- Leads 630 A through the top end cap of a vacuum interrupter to the fixed contact, and holds that contact. One per phase, 3,000 a year.
- Datum: the outer face of the cap, which is stainless, 1.5 mm thick, with a 28 mm hole. Depths are measured into the bottle:
  - 14 mm: upper face of a vapour shield with a 24.1 mm hole
  - 53 mm: back of the contact, which has a socket 14 mm wide and 3 mm deep
- Outside, a copper stud screws in by an M12 end 14 mm long. Its flange, 34 mm across, must press on the stem only, not on the cap.
- A getter ring with a 44 mm bore lies on the cap's inner face.
- The closed contacts push the stem outward with 1,700 N, and strike it at each closing.
- Joined in a vacuum brazing furnace; high vacuum inside for life.

The stem is a conductor, a support and part of the vacuum wall. It is turned from oxygen-free copper, because the oxygen in ordinary copper would spoil the brazing and the vacuum.

A 36 mm collar bears on the cap from inside, on a land 4 mm wide round the hole. The contacts' push and blows thus press the joint together. The collar clears the getter ring by 4 mm a side, and its underside, 14 mm deep, seats the vapour shield.

Below it the stem is 24 mm thick. The least section is beside the end of the threaded hole, 452 − 113 = 339 mm², or 1.9 A/mm² at 630 A. A 13.9 mm spigot centres the contact.

The outer end stands 1.5 mm proud of the cap, so the stud's flange seats on copper alone. That face is silvered after brazing. The M12 hole is 21 mm deep, which lets the 14 mm stud seat fully, and blind, so no air path opens into the bottle.

The part in FreeCAD (millimetres):

```python
"""Fixed stem. Its silvered end stands proud of the cap, so that the top stud seats on copper alone.
Z runs outward along the axis, and the cap's outer face is Z = 620."""

import FreeCAD as App
import Part
from FreeCAD import Vector

STUD_SPIGOT = (12, 14)
BOTTLE_TOP = 620
CONTACT_GAP = 9
STEM_PROUD = 1.5
STEM_TOP = BOTTLE_TOP + STEM_PROUD
CAP_THICK = 1.5
CAP_HOLE = 28
CONTACT_THICK = 8
CONTACT_Z = 550
CONTACT_SPIGOT = (14, 3)
STEM_D = 24
STEM_SPIGOT = CAP_HOLE - 0.1
STEM_COLLAR_Z = 606


def half_section(points):
    """A closed outline through points (u, v)."""
    outline = [Vector(u, 0, v) for u, v in points]
    return Part.Face(Part.makePolygon(outline + outline[:1]))


def stepped(start, *steps, edge=0.5):
    """Half the section of a turned piece: steps are (diameter, to z); both ends are chamfered."""
    points, z = [], start
    for diameter, to in steps:
        points += [(diameter / 2, z), (diameter / 2, to)]
        z = to
    first, last = points[0][0], points[-1][0]
    points = [(first - edge, start), (first, start + edge), *points[1:-1], (last, z - edge), (last - edge, z)]
    return half_section([(0, start), *points, (0, z)])


back = CONTACT_Z + CONTACT_GAP + CONTACT_THICK
section = stepped(back - CONTACT_SPIGOT[1], (CONTACT_SPIGOT[0] - 0.1, back), (STEM_D, STEM_COLLAR_Z), (36, BOTTLE_TOP - CAP_THICK), (STEM_SPIGOT, STEM_TOP), edge=0.3)
stem = section.revolve(Vector(0, 0, 0), Vector(0, 0, 1), 360)
hole = Part.makeCylinder(STUD_SPIGOT[0] / 2, STUD_SPIGOT[1] + 7, Vector(0, 0, STEM_TOP), Vector(0, 0, -1))

result = stem.cut(hole)
Part.show(result)
```
